Swinging on a crank inside a cat toy, this arm carries a replaceable feather and takes a cat's 30 N pull along its length. From the pivot's centre, on the feather's axis (mm), the pin is 4 across, tapering to 4.2 at the top, and free from a washer at z = −3.4 to the crank at z = 4.6; a light torsion spring lies above the arm round that pin, and its leg and the crank's 2 mm stop pin, which reaches down to z = 2.7 at radius 4.2 and, with the arm straight out, stands at −77° from the x axis, both need something to bear on. The feather's plug, an oblong key of 3.3 × 2.5 and 9.5 long with side barbs 6.5 from its shoulder, enters at x = 39 and must be freed with tweezers; on the way out a round divider nose cuts from the +y side nearly 2 across the line from pivot to feather, 7 to 18 from the pivot, and 100,000 are built a year.

The divider nose rules out a straight arm. The stem therefore bows 3.6 mm to one side, which leaves 2 mm beside the pivot line free. The price is bending: 30 N × 3.6 mm on a 3.2 mm square stem gives 20 MPa, plus 3 in tension. PA6 stands that and is tough when a cat jerks it.

The eye is 6 mm across and 5.6 high, with a bore that tapers like the pin. A 2 mm pin beside it, at radius 4.2, rises to z = 4.0. It overlaps the crank's stop by 1.3 mm and also seats the spring's leg.

The socket is oblong, 3.4 × 2.6 mm, so the plug can't enter turned a quarter. A 0.5 mm funnel guides it. At the barbs both side walls are open for 2.6 mm, where they catch and where tweezers reach them. The moulding needs one slide, for the socket.

The part in build123d (millimetres):

```python
"""Feather holder."""

import math
from build123d import *

DRAFT = 0.7
LEAN = math.tan(math.radians(DRAFT))
FEATHER_AXIS_Z, EYE_LOW, EYE_HIGH, EYE_D, EYE_BORE = 38.5, 35.3, 40.9, 6, 4.25
HOLDER_L, HOLDER_W, HOLDER_H, SOCKET_AT = 39, 5.2, 4.4, 28  # with the arm straight out, the socket's mouth lies 4 inside the toy's outer rim and the plug's grip stands out beyond that rim
STEM, BOW, BOW_FROM, BOW_TO = 3.2, 3.6, 6, 18  # the stem bows round the nose that the pivot passes
STOP_D = 2
STOP_R = 4.2
STOP_ANGLE = -105
STOP_LAP = 1.3
KEY_W = 3.4
KEY_H = 2.6
KEY_L = 9.5
KEY_PLAY = 0.1
FUNNEL = 0.5
BARB_AT = 6.5


def polar(r, angle):
    return r * math.cos(math.radians(angle)), r * math.sin(math.radians(angle))


CENTRE = [(0, 0)]


def turned(outline, places=CENTRE, mode=Mode.ADD):
    """An outline of (radius, z), revolved about an upright axis at each place."""
    with BuildSketch(Plane.XZ) as section:
        Polygon(*outline, align=None)
    body = revolve(section.sketch, Axis.Z, mode=Mode.PRIVATE)
    with Locations(*places):
        add(body, mode=mode)


def post(places, root, tip, d, mode=Mode.ADD, lead=0):
    """A drafted round post, d across at its tip."""
    r, back = d / 2, math.copysign(lead, root - tip)
    nose = [(r, tip + back), (r - lead, tip)] if lead else [(r, tip)]
    turned([(0, root), (r + LEAN * abs(tip - root), root), *nose, (0, tip)], places, mode)


low, high, half = EYE_LOW - FEATHER_AXIS_Z, EYE_HIGH - FEATHER_AXIS_Z, HOLDER_W / 2
stop, inner, outer = polar(STOP_R, STOP_ANGLE), STEM / 2 - BOW, -STEM / 2 - BOW
with BuildPart() as holder:
    with BuildSketch():  # bowed stem
        Polygon(polar(EYE_D / 2 - 0.1, 40), (-EYE_D / 2 + 0.2, -0.5), (stop[0] - STOP_D / 2, stop[1]), (stop[0], outer), (BOW_TO + 1, outer), (SOCKET_AT - 1, -half),
                (SOCKET_AT, -half), (SOCKET_AT, half), (BOW_TO, inner), (BOW_FROM, inner), align=None)
        with Locations(stop):
            Circle(STOP_D / 2 + 0.3)
    extrude(amount=STEM / 2, both=True)
    for end in (low, high):
        post(CENTRE, 0, end, EYE_D - 2 * LEAN * abs(end))
    post([stop], STEM / 2, high + 0.3 + STOP_LAP, STOP_D - 0.04)
    with BuildSketch(Plane.YZ.offset(SOCKET_AT)):
        Rectangle(HOLDER_W, HOLDER_H)
    extrude(amount=HOLDER_L - SOCKET_AT)
    with BuildSketch(Plane.YZ.offset(HOLDER_L)):  # oblong socket
        Rectangle(KEY_W, KEY_H)
    extrude(amount=-KEY_L - 0.4, mode=Mode.SUBTRACT)
    chamfer(holder.faces().sort_by(Axis.X)[-1].inner_wires()[0].edges(), FUNNEL)
    with BuildSketch():  # side windows for the plug's barbs
        with Locations(*[(HOLDER_L - BARB_AT + KEY_PLAY, side * (KEY_W / 2 + 1)) for side in (-1, 1)]):
            Rectangle(KEY_L - BARB_AT - 0.4, 2, align=(Align.MAX, Align.CENTER))
    extrude(amount=HOLDER_H / 2, both=True, mode=Mode.SUBTRACT)
    post(CENTRE, high, low, EYE_BORE, Mode.SUBTRACT)

result = holder.part
```
